- Keeps a fibre ferrule pressed against a lens block with about 8 N, for the life of an optical module.
- Datum: x from the ferrule's back face toward the lens, z from the circuit board below, y from the middle.
- Ferrule: back face 7 wide x 3 high, centred at z 1.8, where a ribbon of 3.1 x 0.3 leaves it.
- Lens block: rear face at x 11.2, top at z 3.3. A barb 1.6 wide stands 0.5 out of the rear face, its underside at z 1.8. A ramp runs down to it from the top, starting at x 10.5.
- Fitted straight down toward the board, after both parts are in place.
- Housing floor above the clip, seen from the board: z 4.4.
- -40 to 95 °C; 200,000 a year.

Both parts are already in place, so the clip has to snap over them from one side and stay sprung. It is a bridge of 301 spring strip, 0.2 mm thick and 8 mm wide, bent on a multi-slide. Inside radii are 0.8 mm, four thicknesses, because hard strip cracks in tighter bends.

Fitted, the front leg leans in by 20° to a knee at z 1.8. It presses in line with the fibres, so it does not tip the ferrule. A slot 3.4 mm wide lets the ribbon out and leaves two fingers of 2.3 mm. Below the knee the tip flares outward to ride over the ferrule's edge.

The rear leg has a window of 1.8 x 1.3 mm that drops over the barb with 0.1 mm to spare in height. The top lies at z 4.0, inside the room. The model shows the clip free, as it leaves the tool. Made to its fitted shape, it would only touch both parts and not press at all. So both top corners are bent 8° further, and the free clip's front leg leans in by 28° and its rear leg by 14°. Fitting then spreads the legs by 0.7 mm, at about 11 N/mm. Free, the tips stand 10.6 mm apart, just enough to start over the ferrule's edge and the ramp. Spread, the top sags by about 0.4 mm of the 0.5 mm between it and the lens block. Over the barb it sags further, so the rear leg is pressed down first, and the front leg stays about 1 mm high until the window has snapped. The 8 N is an estimate still to be tested.

The model, in CadQuery:

```python
"""Ferrule clip. Spans ferrule and lens block and covers the mirror; two fingers press the ferrule home, and a window snaps over the lens block's barb.
Drawn free: both top corners are bent 8 degrees further than in the fitted clip."""

import cadquery as cq
from math import cos, radians, tan

LENGTH = 78
LENS_L = 7.2
BEAM_H = 1.8
CATCH_L = 1.2
CATCH_W = 1.6
CLIP_T, CLIP_R, CLIP_W, CLIP_H, CLIP_LEAN, CLIP_FLARE, CLIP_REAR_LEAN, CLIP_TIP = 0.2, 0.8, 8, 3.9, 20, 20, 6, 0.9
CLIP_FREE = 8  # degrees further at both top corners: 0.7 of preload, 8 N
EYE_W, EYE_Z0, EYE_Z1, FINGER_H = CATCH_W + 0.2, BEAM_H - 0.1, BEAM_H + CATCH_L, BEAM_H + 0.6  # the clip's window and fingers
MT_SHORT = 4
RIBBON_SLOT = 3.4


def block(xs, ys, zs):
    """A box between two values on each axis."""
    size = [abs(b - a) for a, b in (xs, ys, zs)]
    return cq.Workplane("XY").box(*size).translate(tuple(sum(v) / 2 for v in (xs, ys, zs)))


def strip(points, t, r, width):
    """A bent strip of thickness t and inside radius r along its middle line in XZ, centred across its width."""
    line = [cq.Vector(x, 0, z) for x, z in points]
    runs = [(b - a).normalized() for a, b in zip(line, line[1:])]
    normals = [cq.Vector(-u.z, 0, u.x) for u in runs]
    miters = [(m + n) * (1 / (1 + m.dot(n))) for m, n in zip(normals[:1] + normals, normals + normals[-1:])]
    left = [p + m * (t / 2) for p, m in zip(line, miters)]
    right = [p - m * (t / 2) for p, m in zip(line, miters)]

    outline = [(p.x, p.z) for p in left + right[::-1]]
    body = cq.Workplane("XZ").polyline(outline).close().extrude(width / 2, both=True)

    # round each bend, inside first
    for i in range(1, len(line) - 1):
        turns_left = runs[i].dot(normals[i - 1]) > 0
        inside, outside = (left[i], right[i]) if turns_left else (right[i], left[i])
        for corner, radius in ((inside, r), (outside, r + t)):
            body = body.edges("|Y").edges(cq.selectors.NearestToPointSelector(corner.toTuple())).fillet(radius)
    return body


def clip_line():
    """The middle of the fitted clip, seen from the side: flared tip, knee on the ferrule's back at x = 0, top, and the leg behind the lens."""
    knee = (CLIP_R + CLIP_T / 2) * (1 / cos(radians(CLIP_LEAN)) - 1) - CLIP_T / 2
    rear = MT_SHORT + LENS_L + CLIP_T / 2
    return [(knee - (BEAM_H - CLIP_TIP) * tan(radians(CLIP_FLARE)), CLIP_TIP), (knee, BEAM_H), (knee - (CLIP_H - BEAM_H) * tan(radians(CLIP_LEAN)), CLIP_H),
            (rear + (CLIP_H - CLIP_TIP) * tan(radians(CLIP_REAR_LEAN)), CLIP_H), (rear, CLIP_TIP)]


def turned(point, corner, angle):
    """A point (x, z) turned about a corner, by degrees about +Y."""
    x, z = point[0] - corner[0], point[1] - corner[1]
    c, t = cos(radians(angle)), tan(radians(angle))
    return corner[0] + c * (x + t * z), corner[1] + c * (z - t * x)


# The free clip: each leg, with its slot or window, turns inward about its top corner
tip, knee, front, rear, end = clip_line()
free_line = [turned(tip, front, -CLIP_FREE), turned(knee, front, -CLIP_FREE), front, rear, turned(end, rear, CLIP_FREE)]
slot = block((-2, 1), (-RIBBON_SLOT / 2, RIBBON_SLOT / 2), (0, FINGER_H))
window = block((MT_SHORT + LENS_L - 1, LENGTH), (-EYE_W / 2, EYE_W / 2), (EYE_Z0, EYE_Z1))

clip = (
    strip(free_line, CLIP_T, CLIP_R, CLIP_W)
    .cut(slot.rotate((front[0], 0, front[1]), (front[0], 1, front[1]), -CLIP_FREE))
    .cut(window.rotate((rear[0], 0, rear[1]), (rear[0], 1, rear[1]), CLIP_FREE))
)

result = clip
```
